Job: the outer wall of a diffusion pump's middle ring jet. It turns vapour that rises through a deck and sends it down toward the pump wall.

Zero is the top of the crown on the stage below, and your piece rests there. That crown is 28 mm in radius. Its deck lies at -20, with fourteen 10 mm holes on a 36.5 mm radius. The deck's edge is rounded to 4 mm and drops away at radius 47. A 304 vapour tube, 38 mm outside, runs up the axis and is to be welded to your piece. A loose shield will sit on top and needs something round to centre it.

We want a throat of 2 to 3.5 mm that widens toward its exit. The pump wall is at radius 90 below -20, and at least 25 mm must stay open for gas. Expect oil vapour at up to 240 °C and negligible force. One per pump, 300 pumps a year.

A round, flaring shell with almost no load suits spinning, here in 1 mm 304 to match the tube. The 38.3 mm centre hole leaves 0.15 mm a side for the weld.

The flat top rests on the crown, so the crown sets the throat's height. The cylinder below it is 64 mm inside, 4 mm clear of the crown all round, and 66 mm outside, which centres the shield.

From there the wall slopes out over the deck holes to radius 48, then turns down at 20° from the axis. Between this last cone and the deck's rounded edge the throat is 2.9 mm. At the tip, 42 mm below the crown's top, the gap to the stage below has grown to 10 mm, so the vapour expands as it leaves.

The tip is 57.9 mm in radius outside. That leaves 32 mm to the pump wall for the gas. Corners have an inside-line radius of 3 mm, three thicknesses, so that the sheet spins without thinning much.

The part in CadQuery (millimetres):

```python
"""Upper skirt."""

import math

import cadquery as cq

SPIN_R = 3  # corner radius of a spun piece, in thicknesses
JET_T = 1
VAPOUR_D = 38
TUBE_WELD = VAPOUR_D / 2 + 0.15
UPPER_CROWN = 32
UPPER_SKIRT = [(TUBE_WELD, 0), (UPPER_CROWN, 0), (UPPER_CROWN, -10.5), (48, -17.5), (57, -42)]
profile = UPPER_SKIRT
wall = JET_T


def skin(offset):
    """Start, three points on each corner arc, and end of one face of the sheet."""
    points = [cq.Vector(x, z) for x, z in profile]
    normals = []
    for p, q in zip(points, points[1:]):
        along = (q - p).normalized()
        normals.append(cq.Vector(-along.y, along.x))

    outline = [points[0] + normals[0] * offset]
    for corner, n0, n1 in zip(points[1:-1], normals, normals[1:]):
        middle = (n0 + n1).normalized()
        radius = math.copysign(SPIN_R * wall, -n0.cross(n1).z)
        centre = corner - middle * (radius / middle.dot(n0))
        outline += [centre + n * (radius + offset) for n in (n0, middle, n1)]
    outline.append(points[-1] + normals[-1] * offset)
    return [(p.x, p.y) for p in outline]


inner = skin(0)
outer = skin(wall)

section = cq.Workplane("XZ").moveTo(*outer[0])
for side in (inner, outer[::-1]):
    section = section.lineTo(*side[0])
    for start, middle, end in zip(side[1:-1:3], side[2:-1:3], side[3:-1:3]):
        section = section.lineTo(*start).threePointArc(middle, end)
    section = section.lineTo(*side[-1])

result = section.close().revolve(360, (0, 0), (0, 1))
```
